- Limits how far a sprung, swivelling drive unit can drop and turn, and carries the vane for its angle sensors.
- Positions are from the swivel axis, in the straight-ahead position.
- Shaft: 30 mm round with two flats 24 mm apart, facing front and rear. The disc turns with it, clamped by a nut 41 mm across flats.
- Drop: ends on the top of a fixed tube, 45 mm bore and 55 mm outside.
- Turn: 90° each way. Two fixed legs, 4 mm thick, stand left and right at 50 to 54 mm radius. Their rear edges lie 8 mm ahead of the axis.
- Vane: a curved steel sheet of 33 mm inner radius, 102° to each side of the front.
- Loads: 30 N m at the end of a turn, 480 N upward under the vane's front when the unit is jacked up.

Three jobs share one flat piece, laser-cut from 8 mm S235, tumbled, and zinc plated after the vane is welded on. The round part is 66 mm in diameter, which gives the vane its 33 mm seat and covers the fixed tube's rim, so the drop ends on a full ring.

The turn is stopped by a lug at the rear, where the vane leaves a gap. It is 16 mm wide: turned 90°, its side lies 8 mm from the axis, exactly at the leg's edge. It reaches out to 56 mm, and with its corners rounded 3 mm it bears on 3 of the leg's 4 mm. With 30 N m the leg pushes with about 590 N at 51 mm. At the disc's rim that bends the lug with 11 N m, or 32 MPa.

The bore copies the shaft's flats with 0.3 mm of play, so it goes on by hand and needs no key.

The part in OpenSCAD (millimetres):

```openscad
// Stop disc. Sits on the shaft's two flats. It ends the shaft's drop on the fixed tube, and its turn, by the lug, on the two fixed legs.

$fn = 96;

HEAVY = 8;
SHAFT_D = 30;
DISC_D = 66;
DISC_FLATS = 24;
DISC_PLAY = 0.3;
LUG_W = 16;
LUG_R = 56;

// Rectangle with rounded corners, centred.
module rounded_rectangle(size, r) {
    offset(r = r)
        square([size[0] - 2 * r, size[1] - 2 * r], center = true);
}

// Shaft section with its two flats.
module shaft_hole() {
    intersection() {
        circle(d = SHAFT_D + DISC_PLAY);
        square([DISC_D, DISC_FLATS + DISC_PLAY], center = true);
    }
}

linear_extrude(height = HEAVY)
    difference() {
        union() {
            circle(d = DISC_D);
            translate([0, -LUG_R / 2])
                rounded_rectangle([LUG_W, LUG_R], 3);
        }
        shaft_hole();
    }
```
